- Fixed hook of a toggle latch. A wire loop on the fan case above catches under it and draws the filter tray up against a gasket.
- Datum: the tray's underside is z = 0, the outer face of its wall is x = 0.
- Tray wall: flat, 1 mm thick, 49.5 mm high, with two 4.2 mm holes one above the other at z = 19 and 27.5.
- Loop: 3 mm wire, 24.5 mm clear between its legs, with 20.5 mm of its bar straight. Latched, the bar's centre is at x = 4.5, z = 44.4.
- The user hangs the bar in by hand, from outside and below. It must not slip off while the loop is still slack.
- Pull upwards: the gasket's 845 N over four latches, 211 N; up to 422 N while only two are shut.
- Wiped with 70% isopropanol; no flaking coating.
- 8,000 are needed a year.

At 8,000 a year a progressive die pays, so the keeper is stamped from 1.5 mm stainless steel 304 and its top is curled into a hook. Bare 304 needs no coating against the isopropanol.

The hook opens downwards, so the loop's pull seats the bar in it. Its inside radius is 3 mm, which gives a 6 mm mouth for the 3 mm wire. A straight lip 1 mm long keeps a slack bar from sliding out.

The keeper is 18 mm wide and so bears only on the straight 20.5 mm of the bar, clear of the loop's bent corners.

The pull acts 3.75 mm from the middle of the sheet at the hook's root: 211 × 3.75 / (18 × 1.5² / 6) = 117 MPa, plus 8 MPa of direct tension. Annealed 304 yields at about 200 MPa. While only two latches are shut the stress can double to 250 MPa, so the hook's hold is to be tested.

The upper rivet hole is 15.5 mm below the start of the curl. With an 8 mm rivet head, 10.5 mm stays free under the lip to bring the wire in.

CAD program (build123d, mm):

```python
"""Keeper. z = 0 is the start of the curl, 43 mm above the tray's underside."""

from build123d import *

THICK_SHEET = 1.5
RIVET_HOLE = 4.2
KEEPER_W = 18
KEEPER_L = 30
KEEPER_RIVETS = (-15.5, -24)
HOOK_R = 3
HOOK_LIP = 1
HOOK_X = THICK_SHEET + HOOK_R

with BuildPart() as keeper:
    with BuildSketch(Plane.YZ) as plate:
        Rectangle(KEEPER_W, KEEPER_L, align=(Align.CENTER, Align.MAX))
        fillet(plate.vertices().group_by(Axis.Y)[0], 3)
        with Locations([(0, z) for z in KEEPER_RIVETS]):
            Circle(RIVET_HOLE / 2, mode=Mode.SUBTRACT)
    extrude(amount=THICK_SHEET)
    with BuildSketch(Plane.XZ):
        with Locations((HOOK_X, 0)):
            Circle(HOOK_X)
            Circle(HOOK_R, mode=Mode.SUBTRACT)
        split(bisect_by=Plane.ZX)
        with Locations((HOOK_X + HOOK_R, 0)):
            Rectangle(THICK_SHEET, HOOK_LIP, align=(Align.MIN, Align.MAX))
    extrude(amount=KEEPER_W / 2, both=True)

result = keeper.part
```
